We need a housing for a servo motor that sticks out through the sheet steel cover of a moving machine column. People walk past it, so nobody should be able to touch the motor, its plugs or its cable, and the box should stay shallow.

Take the motor's axis and the cover's outer face as datums. The motor is 60 mm square and stands 82 mm out of the face. Its plugs reach 39 mm to one side of the axis, and the cable needs about 30 mm more to turn. The cover is 1.2 mm thick. Its opening is 120 mm wide and runs from 47 mm below the axis to 98 mm above. Around the opening the cover is flat, up to its top edge 138 mm above the axis.

The box carries no load beyond a knock. The motor gives off some heat, and the workshop is dusty. The machine needs two, which makes 120 a year.

At 120 a year a drawn shell would not repay its tool, so the box is one laser-cut blank of 1.2 mm DC01 with four bends. Sheet of the cover's own thickness also welds to it easily. The box is TIG welded over the opening and powder coated together with the cover.

It is 92 mm deep. With the sheet taken off, that leaves 9 mm between the motor's end and the front. The width of 150 mm gives almost 74 mm inside on each side of the axis, enough for the plugs and the turning cable.

The bottom and both sides fold back square. The top folds at only 45°, so it rises from the front to the cover. Dust slides off such a slope, and nobody leaves tools on it. The side flanges widen toward the cover to close the triangles beneath this roof.

The roof's bend lies 43 mm above the axis, and the roof is 128 mm long beyond it. Its inner edge meets the cover, and 2.9 mm of the cover stands above it as land for the weld. With the bend 4 mm higher and the roof 1.2 mm shorter, it would end 0.8 mm short of the cover and level with the cover's top edge, which leaves the weld no land.

If the flanges were only as wide as their bends, the sides would stand 1.7 mm clear of the roof and the bottom at the four corners, and dust would get in. So the roof and the bottom are 1.1 mm wider at each side, and the side flanges 1.1 mm wider along both. That leaves 0.1 mm between the edges, and the corners are TIG welded shut. At the front end of each corner, where two bends meet, the weld also fills a hole of about 2 mm.

CAD program (OpenSCAD, mm):

```openscad
// Motor box: x across from the motor's axis, y up from a line 127 below that axis, z from the box's front back to the cover's outer face at 92.

$fn = 96;
eps = 0.01;

SKIN = 1.2;  // sheet of all covers
MOTOR_BOX = [150, 33, 170, 92];  // width, bottom, shoulder, depth

function pm(half, middle = 0) = [middle - half, middle + half];

// Corners, clockwise from the lower left.
function rectangle(x, y) = [[x[0], y[0]], [x[0], y[1]], [x[1], y[1]], [x[1], y[0]]];

// Points of an arc about [0, middle], from straight below it.
function arc(r, middle, from, to, steps) = [
    for (i = [0 : steps])
        let (s = from + (to - from) * i / steps)
        [r * sin(s), middle - r * cos(s)]
];

module plate(outline, t) {
    linear_extrude(t) polygon(outline);
}

// A flange on the edge from a to b of a sheet that lies to its right, with an inside radius of t. Past the bend it is wider by the extra at each end.
module fold(a, b, t, reach, angle = 90, flare = [0, 0], extra = [0, 0]) {
    width = norm(b - a);
    steps = ceil($fn * angle / 360);
    left = -extra[0];
    right = width + extra[1];

    translate([a[0], a[1], 0])
    rotate(atan2(b[1] - a[1], b[0] - a[0])) {
        // bend, let into the sheet by eps
        rotate([90, 0, 90])
        linear_extrude(width)
        polygon(concat(
            [[-eps, t], [-eps, 0]],
            arc(2 * t, 2 * t, 0, angle, steps),
            arc(t, 2 * t, angle, 0, steps)
        ));

        // flange, let into the bend by eps
        translate([0, 2 * t * sin(angle), 2 * t * (1 - cos(angle))])
        rotate([angle, 0, 0])
        plate([
            [left, 0], [0, 0], [0, -eps], [width, -eps], [width, 0], [right, 0],
            [right + flare[1], reach], [left - flare[0], reach]
        ], t);
    }
}

module motor_box() {
    wide = MOTOR_BOX[0];
    low = MOTOR_BOX[1];
    shoulder = MOTOR_BOX[2];
    deep = MOTOR_BOX[3];

    corners = rectangle(pm(wide / 2 - 2 * SKIN), [low + 2 * SKIN, shoulder]);
    a = corners[0];
    b = corners[1];
    c = corners[2];
    d = corners[3];
    wall = deep - 2 * SKIN;
    edge = SKIN - 0.1;  // brings the flanges together at the corners, but for 0.1 that the weld closes
    slant = edge * sqrt(2);  // the same beneath the sloping roof

    union() {
        plate(corners, SKIN);
        fold(a, b, SKIN, wall, flare = [0, wall], extra = [edge, slant]);
        fold(b, c, SKIN, wall * sqrt(2) + SKIN, 45, extra = [edge, edge]);  // its inner edge meets the cover
        fold(c, d, SKIN, wall, flare = [wall, 0], extra = [slant, edge]);
        fold(d, a, SKIN, wall, extra = [edge, edge]);
    }
}

motor_box();
```
